- This rod bolts the top of a steel door leaf behind its frame when the handle is turned.
- Datum: axis of the lock's spindle; depths from the leaf's outer face, door shut.
- A cam drives the rod by a shoulder screw with 6 mm of M6 thread. Locked, the screw is 21 mm to the side of the spindle and 21 mm above it. A quarter turn brings it 21 mm below, swinging out to 29.7 mm on the way.
- A fixed guide, 545 mm above the spindle and 21 mm to its side, straight above the locked screw, has a slot of 16.8 x 6.5 mm, 36.25 to 42.75 mm deep.
- The frame's stop has its lower edge 590 mm above the spindle and its back 36 mm deep. The doorway ends at 620 mm.
- Before it is locked, the leaf stands 2 mm proud on its seal; the rod must draw it in.
- The handle takes 3 N·m.
- Outdoors. 400 a year.

The rod is 16 x 6 mm flat bar in S355, sawn, tapped M6 and zinc plated. The bar fits the guide's slot with 0.8 and 0.5 mm of play, enough for its slight tilt. Its 6 mm thickness holds the screw's whole thread.

From screw to tip it is 594 mm. Locked, the tip stands at 615 mm: 25 mm behind the stop and 5 mm short of the doorway's top. Unlocked, it drops 42 mm to 573 mm, 17 mm clear of the stop but still in the guide.

The tip has a 6 mm bevel at 45° on the side toward the stop. The leaf starts 2 mm proud, so a square end would strike the stop's edge; the bevel slides behind it and pulls the leaf in. Pressed against the back of the guide's slot, the rod's front lies 42.75 - 6 = 36.75 mm deep, so the leaf can stay 0.75 mm proud; the seal is then squeezed by 1.25 of the 2 mm.

The handle pushes with 3/0.021 = 143 N. Over 566 mm, the longest free length, the bar buckles at π² x 205,000 x 288/566² = 1,800 N.

The part in CadQuery (millimetres):

```python
"""Side lock rod. The origin is the screw's axis, not the spindle's, on the face toward the stop; y runs inward and z up to the tip."""

import cadquery as cq

SIDE_TOP = 1860
LOCK_Z = 1240
CRANK = 21
ROD_W = 16
ROD_T = 6

length = SIDE_TOP - 5 - LOCK_Z - CRANK

piece = (
    cq.Workplane("YZ")
    .polyline([(0, -9), (ROD_T, -9), (ROD_T, length), (0, length - ROD_T)])  # the bevel draws the leaf's corner in
    .close()
    .extrude(ROD_W / 2, both=True)
)
piece = piece.cut(cq.Workplane("XZ").circle(6 / 2).extrude(-ROD_T))

result = piece
```
